The deck of our carrier rests on two long rails, 25 mm thick, whose inner edges are 580 mm apart. Loose deck covers lie on top of them. I need a tie between the rails that also holds up the covers. At two of its four places two covers meet: the seam is 4 mm wide and runs straight across, over the tie's middle.

A cover's share of the deck load reaches the tie as 5 kN, and you should take it at mid-span. The covers must lie flat on rails and tie alike, and a sagging edge would trip people, so keep the deflection to a millimetre or so. It's outdoors and gets wet. Four per machine makes 48 a year.

The tie has to be flush with the rails on top, so the simplest piece is a strip of the same 25 mm thickness, 576 mm long, welded between them edge to edge. It is then level on both faces whichever way up it goes in.

The width is 100 mm. With the 4 mm seam over its middle, each cover gets 48 mm to lie on. In bending, 5 kN × 0.58 m / 4 = 0.73 kNm acts on 100 × 25²/6 = 10.4 cm³, or 70 MPa, which is low for S355. The sag is about 0.7 mm even if the ends are taken as free to turn.

It is a laser-cut rectangle without holes, as the covers are screwed to the long rails and not to the tie.

A strip of the full 580 mm would have nothing to spare for fitting, and square ends would leave no groove for the weld, so grinding the top flush for the covers would take most of the weld away. At 576 mm there is a 2 mm gap at each end, and after cutting, both ends are bevelled 8 mm at 45°, above and below. The strip is welded on both faces, and the gap is welded shut at the strip's long edges too, to keep water out. The top welds are ground flush before the frame is painted.

The part in build123d (millimetres):

```python
"""Cross rail."""

from build123d import *

SUB = Mode.SUBTRACT
RAIL_T = 25
TOP_RAIL = (290, 390)
CROSS_RAIL_W = 100
ROOT_GAP, BEVEL = 2, 8  # at each end, for butt welds on both faces


def box_corners(x0, x1, y0, y1):
    return [(x0, y0), (x1, y0), (x1, y1), (x0, y1)]


def plate(t, corners, holes=(), windows=(), on=Plane.XY, r=0, mode=Mode.ADD):
    """Extrudes an outline with round holes (d, places) and windows (x, y, width, height, radius)."""
    with BuildSketch(on) as outline:
        Polygon(*corners, align=None)
        if r:
            fillet(outline.vertices(), r)
        for d, spots in holes:
            with Locations(*spots):
                Circle(d / 2, mode=SUB)
        for x, y, w, h, radius in windows:
            with Locations((x, y)):
                RectangleRounded(w, h, radius, mode=SUB)
    extrude(outline.sketch, t, dir=on.z_dir, mode=mode)


with BuildPart() as part:
    end = TOP_RAIL[0] - ROOT_GAP
    plate(RAIL_T, box_corners(-end, end, -CROSS_RAIL_W / 2, CROSS_RAIL_W / 2))
    chamfer(part.edges().filter_by(Axis.Y), BEVEL)  # both ends, above and below

result = part.part
```
